This floor seats the electronics of a small indoor walking robot on the flat top of its torso, inside a cover whose inner room is 58.8 x 54.8 mm with 2.4 mm corners. Measured from the middle of that room, at the level of the torso's top, it carries a 56 x 52 mm circuit board with its underside 5.4 mm up, whose four 2.2 mm screws rise from the torso at x ±24, y ±22 into the cover, and an upward-facing loudspeaker at x -11, 28 mm across its 1.1 mm thick rim, 23.4 mm across the basket and 5 mm deep, over a hole in the torso. Plugs and a fuse under the board are reached through openings in the torso of 24 x 10 mm at (15.4, -12.4), 19 x 10 at (15.5, 12.3) and 10 x 6 at (3.2, 14.3); 40 floors are needed a year.

The board needs a fixed height, the loudspeaker a seat, and the plugs a free way down. One flat piece does all three, printed in ABS lying down, so that everything on it grows upward and needs no support.

- The plate is 58.4 x 54.4 mm, which leaves 0.2 mm to the cover all round. It is only 1.2 mm thick, because the torso's top backs it.
- Four 5.6 mm posts end at 5.4 mm, under the board. Their 2.5 mm holes let the 2.2 mm screws pass freely, so the screws clamp cover, board and floor onto the torso together.
- A 24.4 mm hole lets the loudspeaker's basket sink through, while its rim rests on the plate. A ring 1 mm high centres the rim with 0.1 mm of play.
- The three openings repeat those below them, so no plug meets an edge. Two of them run into one another.

The model, in build123d:

```python
"""Controller base. The floor inside the cover, with seats for the board and the speaker"""

from build123d import *

PLAY = 0.2  # between printed faces that slide together
TORSO_TOP = 40
SPEAKER_X = -38
CONTROLLER_X = -27
COVER, COVER_R, COVER_WALL, CONTROLLER_FLOOR = (62, 58, 13), 4, 1.6, 1.2
BOARD_WINDOWS = [(24, 10, 15.4, -12.4), (19, 10, 15.5, 12.3), (10, 6, 3.2, 14.3)]  # length, width, x and y, under the board
BOARD_Z = 45.4
BOARD_HOLES = [(x, y) for x in (-24, 24) for y in (-22, 22)]
SPEAKER_D = 28  # outside diameter
BASE = (Align.CENTER, Align.CENTER, Align.MIN)


def controller_openings():
    """Screw holes, plug windows and the speaker's hole, in the torso's lid and the controller's base"""
    with BuildSketch() as openings:
        with Locations(*BOARD_HOLES):
            Circle(1.25)
        for length, width, x, y in BOARD_WINDOWS:
            with Locations((x, y)):
                RectangleRounded(length, width, 1)
        with Locations((SPEAKER_X - CONTROLLER_X, 0)):
            Circle(SPEAKER_D / 2 - 1.8)
    return openings.sketch


height = BOARD_Z - TORSO_TOP
with BuildPart() as base:
    with BuildSketch():
        RectangleRounded(COVER[0] - 2 * (COVER_WALL + PLAY), COVER[1] - 2 * (COVER_WALL + PLAY), COVER_R - COVER_WALL - PLAY)
    extrude(amount=CONTROLLER_FLOOR)
    with Locations(*BOARD_HOLES):
        Cylinder(2.8, height, align=BASE)
    with BuildSketch(Plane.XY.offset(CONTROLLER_FLOOR)):
        with Locations((SPEAKER_X - CONTROLLER_X, 0)):
            Circle(SPEAKER_D / 2 + 1.6)
            Circle(SPEAKER_D / 2 + 0.1, mode=Mode.SUBTRACT)
    extrude(amount=1)
    extrude(controller_openings(), height, mode=Mode.SUBTRACT)

result = base.part
```
